Please design the toothed wheel that pulls the rubber belt of a track unit.

- **Belt:** its inside runs at 66 mm radius. Drive lugs stand inward every 19.7 mm, in the middle of the belt. Each is 12 mm wide across the belt, 6 mm high, 8 mm long at its foot and 4 mm at its tip. About six are in mesh. Guide ribs stand 21.5 mm each side of the middle.
- **Hub:** a steel hexagon, 24 mm across flats and 40 mm long, already keyed to the axle. The wheel must sit on it without play.
- **Sides:** fixed cheeks 21 mm each side of the middle.

The worst case is a jammed belt, with 40 N m at the hub. It runs in loose sand and dew, and every gram counts, because two people lift the robot. We build 40 a year.

Lugs every 19.7 mm on a 66 mm radius give 21 pockets. PA12 printed from powder forms them without a mould, and it neither rusts nor needs oil in sand.

Each pocket is 14 mm wide and 7 mm deep, 1 mm more than the lug on each side and below. Its flanks leave about 0.9 mm fore and aft. At 40 N m the belt pulls 606 N, or 101 N on each of six lugs. Over a flank of 12 x 6 mm that is 1.4 MPa.

The wheel is 40 mm wide, which leaves 1 mm to each cheek. The rim is thick only under the lugs and 4 mm at the sides. A 6 mm web with seven 22 mm holes joins it to a 36 mm hub and saves mass.

The hexagon bore has 0.1 mm all round for epoxy, which takes out the play. Its long flats carry the torque, so the bond does not have to.

CAD program (build123d, mm):

```python
"""Drive wheel."""

from build123d import *

CUT = Mode.SUBTRACT
WHEEL_R = 66
WHEEL_W = 40
WHEEL_POCKETS = 21
WHEEL_HEX = 24
LUG_W = 12
LUG_H = 6
GLUE = 0.1  # room for epoxy all round the steel hexagon


def turned(*points, mode=Mode.ADD):
    """Revolves a half section (radius, z) about z."""
    with BuildPart(mode=Mode.PRIVATE) as round_body:
        with BuildSketch(Plane.XZ):
            Polygon(*points, align=None)
        revolve(axis=Axis.Z)
    add(round_body.part, mode=mode)


def hexagon(flats):
    with BuildSketch() as outline:
        RegularPolygon(flats / 2, 6, major_radius=False)
    return outline.sketch


half, rim, web, hub = WHEEL_W / 2, WHEEL_R - 4, 3, 18
side = [(0, half), (hub, half), (hub + 2, web), (WHEEL_R - 12, web), (WHEEL_R - 11, LUG_W / 2 + 4), (rim, LUG_W / 2 + 5), (rim, half), (WHEEL_R - 1, half), (WHEEL_R, half - 1)]
with BuildPart() as wheel:
    turned(*side, *[(r, -z) for r, z in side[::-1]])
    with BuildSketch():
        with PolarLocations(WHEEL_R, WHEEL_POCKETS, 90):
            Polygon((1, -5.2), (1, 5.2), (-LUG_H - 1, 2.6), (-LUG_H - 1, -2.6), align=None)
        with PolarLocations(36, 7, 90):
            Circle(11)
    extrude(amount=LUG_W / 2 + 1, both=True, mode=CUT)
    extrude(Rot(0, 0, 90) * hexagon(WHEEL_HEX + 2 * GLUE), half, both=True, mode=CUT)

result = wheel.part
```
